One compartment of a jewellery drawer gets a velvet floor, and this piece keeps the velvet flat.

- The compartment measures 119 x 54.6 mm, with a flat floor.
- The velvet is 0.5 mm thick. It passes over this piece and is turned under on all sides, to 16 mm from the compartment's walls. Its folds need 1 mm at every edge.
- Covered, the floor may be 4 mm thick.
- It carries up to 300 g of small jewellery.
- It is never seen and stays dry.
- Needed: 50,000 a year.

The piece is hidden and lightly loaded, so die-cut chipboard is enough.

Taking 1 mm off each edge for the folds gives 117 x 52.6 mm. The corners stay square, as the cloth is relieved there.

The turned-in velvet lifts the card 0.5 mm off the floor round its border, while the middle has nothing beneath it. Across the width, that unsupported strip is 54.6 - 2 x 16 = 22.6 mm. Card 1 mm thick bridges it without a visible hollow under jewellery. With velvet above and below, the floor is 2 mm thick, half of what is allowed.

The model, in FreeCAD:

```python
"""Half liner card."""

import FreeCAD as App
import Part
from FreeCAD import Vector

DRAWER_L = 127
DRAWER_W = 122.2
CLOTH = 0.5
FOLD_R = 2 * CLOTH  # room for the velvet's fold at each edge of the card
BOARD = 3
CARD = 1
RIM = BOARD + 2 * CLOTH
INNER_L, INNER_W = DRAWER_L - 2 * RIM, DRAWER_W - 2 * RIM
DIVIDER_W = 5
HALF_W = (INNER_W - DIVIDER_W) / 2
width = HALF_W

card_l, card_w = INNER_L - 2 * FOLD_R, width - 2 * FOLD_R
card = Part.makeBox(card_l, card_w, CARD, Vector(-card_l / 2, -card_w / 2, 0))

result = card
Part.show(result)
```
